Behind a servo motor's stator, one piece holds the rear bearing and the resolver true to the bore. Sizes in mm; z runs forward from its rear face.

- Stator: face at z 19.5, with an 83 register 2.5 long. M5 screw heads sit on the rear face at (±22, ±36.5). A 5 mm earth pin enters 5 deep at (38.6, 23.6).
- Winding terminals: their insulating cover, 57 inside and 81 outside, reaches back to z 4.3; it is hollowed round the M5 and M4 screws.
- Bearing: 35 outside, z −4 to 7, clamped by a plate with three M3 screws on radius 21.5 at 15°, 135°, 255°.
- Resolver: flange 55, front at z −8; M3 clamps on radius 31 at 60°, 120°, 240°, 300°.
- Plug bracket: M3 at (0, ±34). Earth: M4, radius 33, 144°. Clamps, bracket and earth stand at z −13.7.
- Housing: M4 at (±36, ±21); corner fingers beyond (40.4, 22.3) reach z 3.5 and leave 1 mm for a gasket on the rear face.
- Leads with 17.4 × 6.4 receptacles pass at 180°.
- 166 N on the bearing; 130 °C.
- 10,000 a year.

So many bosses at different levels call for a die casting; from solid, most of the metal would become chips. Aluminium A380 also carries heat away from the bearing.

From the stator's side I turn the 83.04 mm recess and the 35.01 mm bearing seat, since these two centre the rotor. The hub ends 0.2 mm below the bearing's face, so the plate clamps the ring and not the hub. Its screws pass through from the rear. Six ribs stiffen the hub.

On the rear, a round turret holds the resolver in a 55.02 mm seat, where it can be turned to set its zero. The clamp, bracket and earth bosses grow from the turret's side and share one machined height.

A curved window in the 3.2 mm plate, 8.2 mm wide and 52° long, passes the receptacles. Notches 3.5 mm deep take the housing's fingers. Small flats on the lobes give a blade a hold for levering the housing off.

The model, in CadQuery:

```python
"""Rear shield."""

import math
import cadquery as cq

SHEET_T = 0.5
SHEETS = 120  # in the stator's stack, which the earth pin passes through
STACK_L = SHEETS * SHEET_T
SHIELD_L = 19.5
BODY_R = 44
LOBE_X, LOBE_Y, LOBE_R = 22, 36.5, 7.3
FLAT_X = 43.6
WING_X, WING_HALF = 40, 28.4
CORNERS = ((1, 1), (-1, 1), (-1, -1), (1, -1))
LOBES = [(sx * LOBE_X, sy * LOBE_Y) for sx, sy in CORNERS]
CROWN_R, BAND_R, REAR_LOBE_R = 44.3, 46, 8.3
PAD_X, PAD_HALF = 44.2, 29.4
REAR_BLEND_R = 1.2
SKIN_DRAFT = 0.6
CORE_DRAFT = 1.5
BOSS_DRAFT = 2.5
POCKET_DRAFT = 4
CORE_R = 0.8  # round edge of a core
STOCK = 0.5  # on faces that are machined
LEAD_IN = 0.5  # chamfer of seats and spigots
FLANGE_CORNER_D = 120
RIB_T = 2.2
RECESS_D, RECESS_DEPTH = 83.04, 2.7  # takes the stack's register
REAR_BEARING = (15, 35, 11, 21.4)  # 6202, both rings clamped
REAR_SEAT_D = 35.01
REAR_SHOULDER = -4  # from the rear shield's gasket face
RETAINER_T = 3
RETAINER_R, RETAINER_ANGLES = 21.5, (15, 135, 255)  # its ears lie between the winding heads
RETAINER_DRAW = 0.2  # the outer ring stands so far proud of its hub, so that the screws clamp the ring
CLEARANCE = {3: 3.4, 4: 4.5, 5: 5.5}
PITCH = {3: 0.5, 4: 0.7, 5: 0.8}
TIE_M = 5
TIE_CORE_D = 3.6
HOUSING_M = 4
HOUSING_SCREW_X = 36
HOUSING_SCREW_Y = 21
HOUSING_TAP, HOUSING_DRILL = 9, 10.2
HOUSING_SCREWS = [(sx * HOUSING_SCREW_X, sy * HOUSING_SCREW_Y) for sx, sy in CORNERS]
SMALL_M = 3
SMALL_TAP = 7.1
SMALL_DRILL = 7.9
RETAINER_SCREW_L, RETAINER_HEAD_D = 14, 6
RETAINER_HEAD_SEAT = REAR_SHOULDER + REAR_BEARING[2] + RETAINER_T - RETAINER_SCREW_L
EARTH_PIN_AT = (38.6, 23.6)
EARTH_PIN_D = 5
EARTH_PIN_L = 65
EARTH_PIN_DEPTH = EARTH_PIN_L - STACK_L + 1
RESOLVER_FLANGE_T = 6
RESOLVER_SEAT, RESOLVER_SEAT_D = -8, 55.02  # from the rear shield's gasket face
CLAMP_R, CLAMP_ANGLES, CLAMP_BOSS_R = 31, (60, 120, 240, 300), 4.8  # each boss carries the whole heel; no lead crosses the key's way
CLAMP_HEEL = 0.3
SHIELD_BEVEL_L = 2.2
SHIELD_PLATE, SHIELD_FLOOR, SHIELD_FLOOR_R = 3.5, 0.3, 39.2  # the floor lies below the turned face
REAR_CAVITY_R, REAR_TIE_BOSS_R, SCREW_BOSS_R, REAR_CAVITY_BLEND = 41, 3.9, 2.9, 2.5  # at the cavity's mouth
REAR_HUB_D, SHOULDER_BORE, RETAINER_BOSS_R = 42.6, 29, 3.4
HUB_FACE_R = RETAINER_R + RETAINER_BOSS_R + 1
REAR_HUB_TOP = REAR_SHOULDER + REAR_BEARING[2] - RETAINER_DRAW
TURRET_R, TURRET_POCKET_R, TURRET_RIBS = 30, 26.8, 6
TURRET_TOP = RESOLVER_SEAT - RESOLVER_FLANGE_T + CLAMP_HEEL  # the clamps bridge from here to the resolver's flange
WINDOW_IN, WINDOW_OUT, WINDOW_HALF_ANGLE, WINDOW_CORNER_R = 30.7, 38.9, 26, 2.5  # passes the winding's leads with their receptacles on
EARTH_M = 4
EARTH_R = 33
EARTH_ANGLE = 144
EARTH_BOSS_R = 4
EARTH_TAP, EARTH_DRILL = 8.5, 10
NOTCH_X, NOTCH_Y, NOTCH_DEPTH, NOTCH_R = 40.4, 22.3, 3.5, 1.7
PRY_DEPTH, PRY_ANGLE = 0.5, 25  # flats on the lobes, for levering the housing off
HOLDER_SCREW_Y = 34
HOLDER_BOSS_R = 3.5


def polar(r, angle):
    return r * math.cos(math.radians(angle)), r * math.sin(math.radians(angle))


CLAMPS, EARTH = [polar(CLAMP_R, a) for a in CLAMP_ANGLES], polar(EARTH_R, EARTH_ANGLE)
RETAINER_SCREWS, HOLDER_SCREWS = [polar(RETAINER_R, a) for a in RETAINER_ANGLES], [(0, side * HOLDER_SCREW_Y) for side in (1, -1)]


def rise(length, angle):
    return length * math.tan(math.radians(angle))


def section(*points):
    """Half of an axial section, as (radius, z), ready to be revolved."""
    return cq.Workplane("XZ").polyline(points).close()


def at_level(sketch, z):
    return sketch.moved(cq.Location((0, 0, z)))


def placed(body, places, z=0):
    """Copies of a body at several places on one level."""
    shape = body.val()
    return cq.Workplane("XY", origin=(0, 0, z)).pushPoints(places).eachpoint(lambda loc: shape.moved(loc), True)


def cones(places, z, lower_r, upper_r, height):
    """Upright cones that stand on the level z."""
    return placed(section((0, 0), (lower_r, 0), (upper_r, height), (0, height)).revolve(), places, z)


def sector(inner, outer, half_angle):
    """Part of a ring, about -x, where the winding's leads lie."""
    wedge = [(0, 0), polar(2 * outer, 180 - half_angle), polar(2 * outer, 180 + half_angle), (0, 0)]
    return cq.Sketch().circle(outer).polygon(wedge, mode="i").circle(inner, mode="s").clean()


def drilled(d, depth, tap=0, tap_depth=0):
    """A blind hole down from z = 0 with a 140 degree point; its thread stands at the major diameter."""
    mouth = [(tap / 2, 0), (tap / 2, -tap_depth), (d / 2, -tap_depth)] if tap else [(d / 2, 0)]
    return section((0, 0), *mouth, (d / 2, -depth), (0, -depth - rise(d / 2, 20))).revolve()


def tapped(m, tap_depth, drill_depth):
    """A threaded hole from the rear, up from z = 0."""
    return drilled(m - PITCH[m], drill_depth, m, tap_depth).rotate((0, 0, 0), (1, 0, 0), 180)


def rear_outline(crown=CROWN_R, band=BAND_R, lobe=REAR_LOBE_R, pad=PAD_X, half=PAD_HALF):
    """Crowns between the lobes, wider bands at the corners, and two plain flats."""
    crowns = cq.Sketch().circle(crown).rect(2 * LOBE_X + 2, 3 * BODY_R, mode="i")
    return (
        cq.Sketch()
        .circle(band)
        .rect(2 * WING_X, 3 * BODY_R, mode="i")
        .rect(2 * LOBE_X, 3 * BODY_R, mode="s")
        .face(crowns)
        .rect(2 * pad, 2 * half)
        .push(LOBES)
        .circle(lobe)
        .reset()
        .clean()
        .vertices()
        .filter(lambda v: abs(v.X) < pad - 1)
        .fillet(REAR_BLEND_R)
        .reset()
    )


def rear_outline_less(inset):
    return rear_outline(*(size - inset for size in (CROWN_R, BAND_R, REAR_LOBE_R, PAD_X, PAD_HALF)))


def rear_cavity(grow=0.0):
    """Room for the terminals: round, with bosses for the tie screws and for the housing's."""
    return (
        cq.Sketch()
        .circle(REAR_CAVITY_R + grow)
        .push(LOBES)
        .circle(REAR_TIE_BOSS_R - grow, mode="s")
        .reset()
        .push(HOUSING_SCREWS)
        .circle(SCREW_BOSS_R - grow, mode="s")
        .reset()
        .clean()
        .vertices()
        .filter(lambda v: abs(math.hypot(v.X, v.Y) - REAR_CAVITY_R - grow) < 0.01 and abs(v.Y) > 1)
        .fillet(REAR_CAVITY_BLEND + grow)
        .reset()
    )


def within_rear_cavity(rear, front):
    """A body that follows the drafted cavity, from one level of the rear shield to another."""
    levels = [at_level(rear_cavity(-rise(SHIELD_L + STOCK - z, BOSS_DRAFT)), z) for z in (rear, front)]
    return cq.Workplane("XY").placeSketch(*levels).loft(ruled=True)


def corner_blocks(x, y, radius, reach=12):
    """The four corners of the flats, beyond x and y."""
    return (
        cq.Sketch()
        .rarray(2 * x + reach, 2 * y + reach, 2, 2)
        .rect(reach, reach)
        .reset()
        .vertices()
        .fillet(radius)
        .reset()
    )


def lead_window():
    """Through the rear shield's plate, widening to the rear."""
    crescents = []
    for z in (SHIELD_FLOOR, SHIELD_PLATE):
        inset = rise(z - SHIELD_FLOOR, POCKET_DRAFT)
        crescent = sector(WINDOW_IN + inset, WINDOW_OUT - inset, WINDOW_HALF_ANGLE - math.degrees(inset / WINDOW_IN))
        crescents.append(at_level(crescent.vertices().fillet(WINDOW_CORNER_R - inset).reset(), z))
    return cq.Workplane("XY").placeSketch(*crescents).loft(ruled=True)


def cast_notches(stock=0.3):
    blocks = at_level(corner_blocks(NOTCH_X + stock, NOTCH_Y + stock, NOTCH_R), -STOCK)
    return cq.Workplane("XY").placeSketch(blocks).extrude(NOTCH_DEPTH + STOCK - stock, taper=POCKET_DRAFT)


def rear_shield_casting():
    side_l, front = SHIELD_L - SHIELD_BEVEL_L, SHIELD_L + STOCK
    hub_r, bore_r = REAR_HUB_D / 2, REAR_SEAT_D / 2 - STOCK
    turret_l, seat_r = SHIELD_FLOOR - TURRET_TOP + STOCK, RESOLVER_SEAT_D / 2 - STOCK
    spread, pocket_l = rise(turret_l, CORE_DRAFT), SHIELD_PLATE - REAR_SHOULDER
    # Sides, and the bevel down to the stack's outline
    casting = (
        cq.Workplane("XY")
        .placeSketch(
            at_level(rear_outline(), -STOCK),
            at_level(rear_outline_less(rise(side_l + STOCK, SKIN_DRAFT)), side_l),
            at_level(rear_outline(BODY_R - 0.1, BODY_R - 0.3, LOBE_R - 0.2, FLAT_X - 0.2, WING_HALF - 0.4), front),
        )
        .loft(ruled=True)
    )
    casting = casting.cut(cones([(0, 0)], -STOCK, SHIELD_FLOOR_R + 0.3, SHIELD_FLOOR_R, STOCK + SHIELD_FLOOR))
    # Turret for the resolver, with bosses for its clamps, the plug holder and the earth screw
    for r, places in ((TURRET_R, [(0, 0)]), (CLAMP_BOSS_R, CLAMPS), (HOLDER_BOSS_R, HOLDER_SCREWS), (EARTH_BOSS_R, [EARTH])):
        casting = casting.union(cones(places, TURRET_TOP - STOCK, r, r + spread, turret_l))
    casting = casting.union(
        cq.Workplane("XY", origin=(0, 0, TURRET_TOP - STOCK))
        .rarray(1, TURRET_R + HOLDER_SCREW_Y - 1, 1, 2)
        .rect(2 * HOLDER_BOSS_R - 1, HOLDER_SCREW_Y - TURRET_R + 1)
        .extrude(turret_l, taper=-CORE_DRAFT)
    )
    casting = casting.cut(
        section((0, RESOLVER_SEAT - STOCK), (seat_r - 0.3, RESOLVER_SEAT - STOCK), (seat_r, TURRET_TOP - STOCK), (0, TURRET_TOP - STOCK)).revolve()
    )
    core = within_rear_cavity(SHIELD_PLATE, front).faces("<Z").edges().fillet(CORE_R)
    pocket = section(
        (0, SHIELD_PLATE), (TURRET_POCKET_R + rise(pocket_l, POCKET_DRAFT), SHIELD_PLATE), (TURRET_POCKET_R, REAR_SHOULDER), (0, REAR_SHOULDER)
    ).revolve()
    casting = casting.cut(core.union(pocket))
    casting = casting.union(
        cq.Workplane("XY", origin=(0, 0, REAR_SHOULDER))
        .polarArray((hub_r + TURRET_POCKET_R) / 2, RETAINER_ANGLES[0], 360, TURRET_RIBS)
        .rect(TURRET_POCKET_R - hub_r + 4, RIB_T + 2 * rise(pocket_l, POCKET_DRAFT))
        .extrude(pocket_l, taper=POCKET_DRAFT)
    )
    # Hub of the bearing, with bosses for the retainer's screws
    top = REAR_HUB_TOP + STOCK
    hub_l, waist_r = top - REAR_SHOULDER, hub_r + rise(top - SHIELD_PLATE, BOSS_DRAFT)
    casting = casting.union(
        section((0, REAR_SHOULDER), (waist_r + rise(pocket_l, POCKET_DRAFT), REAR_SHOULDER), (waist_r, SHIELD_PLATE), (hub_r, top), (0, top)).revolve()
    )
    casting = casting.union(cones(RETAINER_SCREWS, REAR_SHOULDER, RETAINER_BOSS_R + rise(hub_l, BOSS_DRAFT), RETAINER_BOSS_R, hub_l))
    casting = casting.cut(
        section((0, REAR_SHOULDER + STOCK), (bore_r - rise(hub_l, CORE_DRAFT), REAR_SHOULDER + STOCK), (bore_r, top), (0, top)).revolve()
    )
    # Cores in the corners: leads for the housing's screws, and from the stack's side for the earth pin
    casting = casting.cut(cones(HOUSING_SCREWS, -STOCK, 1.5, 1.1, HOUSING_TAP))
    earth_pins = [(sx * EARTH_PIN_AT[0], sy * EARTH_PIN_AT[1]) for sx, sy in CORNERS]
    casting = casting.cut(cones(earth_pins, front - EARTH_PIN_DEPTH, 1.6, 2, EARTH_PIN_DEPTH))
    casting = casting.cut(lead_window())
    casting = casting.cut(cones(LOBES, -STOCK, TIE_CORE_D / 2, CLEARANCE[TIE_M] / 2 - 0.25, front + STOCK))
    # Cores that thin the notched corners, the roots of the turret's bosses and the earth boss
    casting = casting.cut(cast_notches())
    casting = casting.cut(cones([EARTH, *CLAMPS, *HOLDER_SCREWS], -1, 1.3, 1.7, SHIELD_PLATE + 1))
    return casting.cut(cones([EARTH], TURRET_TOP - STOCK, 1.5, 1.1, 9))


def pry_flats():
    """Where each flat on a lobe lies: its middle, and the way it faces."""
    ways = [90 - PRY_ANGLE, 90 + PRY_ANGLE, 270 - PRY_ANGLE, 270 + PRY_ANGLE]
    return [((x + polar(REAR_LOBE_R - PRY_DEPTH, a)[0], y + polar(REAR_LOBE_R - PRY_DEPTH, a)[1]), a) for (x, y), a in zip(LOBES, ways)]


seat_r, recess_r, resolver_r, far = REAR_SEAT_D / 2, RECESS_D / 2, RESOLVER_SEAT_D / 2, FLANGE_CORNER_D
shield = rear_shield_casting()
# From the stack's side: face, recess, end of the hub, bearing seat
shield = shield.cut(
    section((0, RESOLVER_SEAT - 1), (SHOULDER_BORE / 2, RESOLVER_SEAT - 1), (SHOULDER_BORE / 2, REAR_SHOULDER), (seat_r, REAR_SHOULDER),
            (seat_r, REAR_HUB_TOP - LEAD_IN), (seat_r + LEAD_IN, REAR_HUB_TOP), (HUB_FACE_R, REAR_HUB_TOP), (HUB_FACE_R, SHIELD_L - RECESS_DEPTH),
            (recess_r, SHIELD_L - RECESS_DEPTH), (recess_r, SHIELD_L - LEAD_IN), (recess_r + LEAD_IN, SHIELD_L), (far, SHIELD_L),
            (far, SHIELD_L + 2), (0, SHIELD_L + 2)).revolve()
)
# From the rear: resolver seat, top of the turret, gasket face
shield = shield.cut(
    section((0, RESOLVER_SEAT), (resolver_r, RESOLVER_SEAT), (resolver_r, TURRET_TOP + LEAD_IN), (resolver_r + LEAD_IN, TURRET_TOP),
            (SHIELD_FLOOR_R - 0.5, TURRET_TOP), (SHIELD_FLOOR_R - 0.5, 0), (far, 0), (far, TURRET_TOP - 2), (0, TURRET_TOP - 2)).revolve()
)
shield = shield.cut(cq.Workplane("XY").placeSketch(corner_blocks(NOTCH_X, NOTCH_Y, NOTCH_R)).extrude(NOTCH_DEPTH))
shield = shield.cut(
    cq.Workplane("XY")
    .pushPoints([cq.Location((*place, 0), (0, 0, 1), way) for place, way in pry_flats()])
    .box(2, REAR_LOBE_R, NOTCH_DEPTH, centered=(False, True, False))
)
shield = shield.cut(cq.Workplane("XY").pushPoints(LOBES).circle(CLEARANCE[TIE_M] / 2).extrude(SHIELD_L))
shield = shield.cut(placed(tapped(HOUSING_M, HOUSING_TAP, HOUSING_DRILL), HOUSING_SCREWS))
retainer_screws = cq.Workplane("XY", origin=(0, 0, RESOLVER_SEAT)).pushPoints(RETAINER_SCREWS)
shield = shield.cut(retainer_screws.circle(CLEARANCE[SMALL_M] / 2).extrude(REAR_HUB_TOP - RESOLVER_SEAT, combine=False))
shield = shield.cut(retainer_screws.circle(RETAINER_HEAD_D / 2).extrude(RETAINER_HEAD_SEAT - RESOLVER_SEAT, combine=False))
shield = shield.cut(placed(drilled(EARTH_PIN_D, EARTH_PIN_DEPTH), [EARTH_PIN_AT], SHIELD_L))
shield = shield.cut(placed(tapped(SMALL_M, SMALL_TAP, SMALL_DRILL), [*CLAMPS, *HOLDER_SCREWS], TURRET_TOP))
shield = shield.cut(placed(tapped(EARTH_M, EARTH_TAP, EARTH_DRILL), [EARTH], TURRET_TOP))

result = shield
```
